- Closes the top and right side of a slide-in power module; 200,000 a year.
- Datum: x from the centre plane, y from the front face, z from the underside. Outer faces: x 34, z 39.6; length 185.
- Bay rib: keep clear left of x -30.5 above z 36, from y 152.
- Base: left wall's inner face x -33.2, M3 clearance holes at y 45 and 140, z 34.4. Right lip's outer face x 33.2, with openings 7.6 wide at y 28, 98 and 169; floor top z 0.8, ending there at x 31.2.
- Fan: x -32.2 to 7.8, y to 28.8, z to 40.2; its leads enter behind it near z 31.
- Front panel's right flange: upright slot 16 x 3.4 at y 8, z 17.3; M3 thread at y 4.5, z 33.8. Cord pull 50 N forwards.
- Handle bracket: M3 thread under the roof at x 13.5, y 12.4; 25 N forwards.
- Latch: catch passes the right wall at y 7.2 to 15.4, z 37 to 37.8; 3.6 holes against the wall at y 53.6 and 63.8, z 30.2.
- Rear grille: 3.6 holes against the right wall at y 179.8, z 16 and 31.

The cover has to locate on the base, clear a fan taller than the roof and carry pull from the front. It is 0.8 galvanised steel from a progressive die: roof, right wall and a short left lip inside the base's wall.

Three hooks, 7 wide, enter the 7.6 openings and reach to x 30.4, so they overlap the floor by 0.8 and hold up the right wall under a squeezing hand. The left lip has drawn M3 collars, which give 1.8 of thread without nuts.

The roof is cut away around the fan, and the lip is notched up to z 35 as far as y 40 for the leads. A pressed rib, 15.4 x 2.8 at its base, keys into the panel's slot with 0.3 play, so the cord's pull does not rest on one screw. The catch's window leaves 0.4 at each end. Screw and rivet holes in the outer faces are countersunk, because these faces slide in the bay.

CAD program (CadQuery, mm):

```python
"""Cover."""

import cadquery as cq

WIDTH, HEIGHT, LENGTH = 68, 40.4, 185
T, BEND_R = 0.8, 0.8  # all sheet metal
BEND = T + BEND_R
FLOOR, ROOF = 0, 39.6  # outer faces; nothing stands below the floor, which slides in the bay
SKIRT = 0.6  # lower edge of the right wall, and of the panel under the inlet
SIDE = WIDTH / 2
INNER = SIDE - T
KEY_Y, KEY_X, KEY_Z = 152, -30.5, 36  # the corner that keys the unit to its bay
RELIEF = 1.2
HOOK_YS, HOOK_W, HOOK_Z, HOOK_TIP = (28, 98, 169), 7, FLOOR + T + 0.1, 30.4
BASE_LIP, COVER_LIP = 6.5, 31  # heights of their free edges
LIP_NOTCH = (40, 35)  # y and z: the cover's lip closes clear of the fan's leads
RIB_Y, RIB_Z, RIB_L, RIB_W, EMBOSS_H = 8, 17.3, 14, 1.4, 0.7
DIMPLE, DIMPLE_D = (29.5, 2.8), 1.6  # set back from the edge
SLIT, SLIT_L, SLIT_W = (179.5, 5), 5, 1.2
M3, M3_CLEAR, COLLAR_H = 3, 3.4, 1  # a drawn collar gives 1.8 of thread, which strips near 1,400 N against 800 N of preload
SINK_D, SINK_CONE = 5.4, 120  # countersink of the case screws
RIVET_HOLE = 3.6
RIVET_HEAD = 4.6
FRONT_SCREW = (4.5, 33.8)  # y and z, as for all that goes through a side wall
LATCH_RIVETS = [(53.6, 30.2), (63.8, 30.2)]
GRILLE_FIXINGS = [(179.8, 31), (179.8, 16)]
COVER_SCREWS = [(45, 34.4), (140, 34.4)]
FAN_X = -12.2
FAN = 40
FAN_DEPTH = 28
FAN_RIGHT, FAN_REAR = FAN_X + FAN / 2 + 0.4, T + FAN_DEPTH + 1  # edges of its cut-outs
ROOF_SCREW = (13.5, 12.4)
LATCH_RIGHT = 32.2
SLOT_Z = 36.6
CATCH_Y = 7.2
CATCH_L = 8.2


def bent_sheet(y, length, outer, inner):
    """A bent sheet that runs back from y, from the corners (x, z) of its outer and inner faces."""
    sheet = cq.Workplane("XZ", origin=(0, y, 0)).polyline(outer + inner[::-1]).close().extrude(-length)
    for corners, radius in ((outer[1:-1], BEND), (inner[1:-1], BEND_R)):
        for x, z in corners:
            sheet = sheet.edges(cq.selectors.NearestToPointSelector((x, y + length / 2, z))).fillet(radius)
    return sheet


def on_wall(x):
    """Workplane on a side wall at x, drawn in y and z and facing +x."""
    return cq.Workplane("YZ", origin=(x, 0, 0))


def emboss(length, width):
    """A bead with walls at 45 degrees and a flat top of this size, with a short root below z = 0."""
    root = cq.Workplane("XY", origin=(0, 0, EMBOSS_H - T))
    if length > width:
        root = root.slot2D(length + 2 * EMBOSS_H, width + 2 * EMBOSS_H)
    else:
        root = root.circle(width / 2 + EMBOSS_H)
    return root.extrude(T).faces(">Z").edges().chamfer(EMBOSS_H)


cover = bent_sheet(
    0,
    LENGTH,
    [(-INNER, COVER_LIP), (-INNER, ROOF), (SIDE, ROOF), (SIDE, SKIRT)],
    [(T - INNER, COVER_LIP), (T - INNER, ROOF - T), (INNER, ROOF - T), (INNER, SKIRT)],
)

# room for the fan
cover = cover.cut(
    cq.Workplane("XY", origin=(FAN_RIGHT - WIDTH, FAN_REAR - WIDTH, 0))
    .box(WIDTH, WIDTH, HEIGHT, centered=False)
    .edges("|Z")
    .fillet(1.5)
)
cover = cover.cut(
    cq.Workplane("XY", origin=(-SIDE, LIP_NOTCH[0] - HEIGHT, LIP_NOTCH[1] - HEIGHT))
    .box(SIDE, HEIGHT, HEIGHT, centered=False)
    .edges("|X")
    .fillet(1.5)
)

cover = cover.cut(
    cq.Workplane("XY", origin=(KEY_X + BEND + 0.4 - WIDTH, KEY_Y, 0)).box(WIDTH, LENGTH, HEIGHT, centered=False)
)
# lip of the key corner
cover = cover.union(
    bent_sheet(
        KEY_Y + RELIEF,
        LENGTH - KEY_Y - RELIEF,
        [(KEY_X, KEY_Z - T), (KEY_X, ROOF), (0, ROOF)],
        [(KEY_X + T, KEY_Z - T), (KEY_X + T, ROOF - T), (0, ROOF - T)],
    )
)

# window for the catch
cover = cover.cut(
    cq.Workplane("XY", origin=(LATCH_RIGHT, CATCH_Y - 0.4, SLOT_Z)).box(SIDE, CATCH_L + 0.8, HEIGHT, centered=False)
)

for y in HOOK_YS:
    cover = cover.cut(
        cq.Workplane("XY", origin=(SIDE - T / 2, y, 0)).box(
            T, HOOK_W + 2 * RELIEF, HOOK_Z + BEND + 1, centered=(True, True, False)
        )
    )
    cover = cover.union(
        bent_sheet(
            y - HOOK_W / 2,
            HOOK_W,
            [(SIDE, BASE_LIP), (SIDE, HOOK_Z), (HOOK_TIP, HOOK_Z)],
            [(INNER, BASE_LIP), (INNER, HOOK_Z + T), (HOOK_TIP, HOOK_Z + T)],
        )
    )

cover = cover.cut(on_wall(INNER).center(*SLIT).slot2D(SLIT_L, SLIT_W).extrude(T))

rib = emboss(RIB_L, RIB_W).rotate((0, 0, 0), (0, 1, 0), -90)  # keys into the panel's flange
cover = cover.union(rib.translate((INNER, RIB_Y, RIB_Z))).cut(rib.translate((SIDE, RIB_Y, RIB_Z)))
dimple = emboss(DIMPLE_D, DIMPLE_D).rotate((0, 0, 0), (1, 0, 0), 180)  # keeps the latch down
cover = cover.union(dimple.translate((*DIMPLE, ROOF - T))).cut(dimple.translate((*DIMPLE, ROOF)))

cover = cover.union(on_wall(T - INNER).pushPoints(COVER_SCREWS).circle((M3 + T) / 2).extrude(COLLAR_H))
cover = (
    cover.copyWorkplane(on_wall(T - INNER + COLLAR_H))
    .pushPoints(COVER_SCREWS)
    .hole(M3, T + COLLAR_H)
    .copyWorkplane(on_wall(SIDE))
    .pushPoints([FRONT_SCREW])
    .cskHole(M3_CLEAR, SINK_D, SINK_CONE, T)
    .copyWorkplane(cq.Workplane("XY", origin=(0, 0, ROOF)))
    .pushPoints([ROOF_SCREW])
    .cskHole(M3_CLEAR, SINK_D, SINK_CONE, T)
    .copyWorkplane(on_wall(SIDE))
    .pushPoints(LATCH_RIVETS + GRILLE_FIXINGS)
    .cskHole(RIVET_HOLE, RIVET_HEAD, SINK_CONE, T)
)

result = cover
```
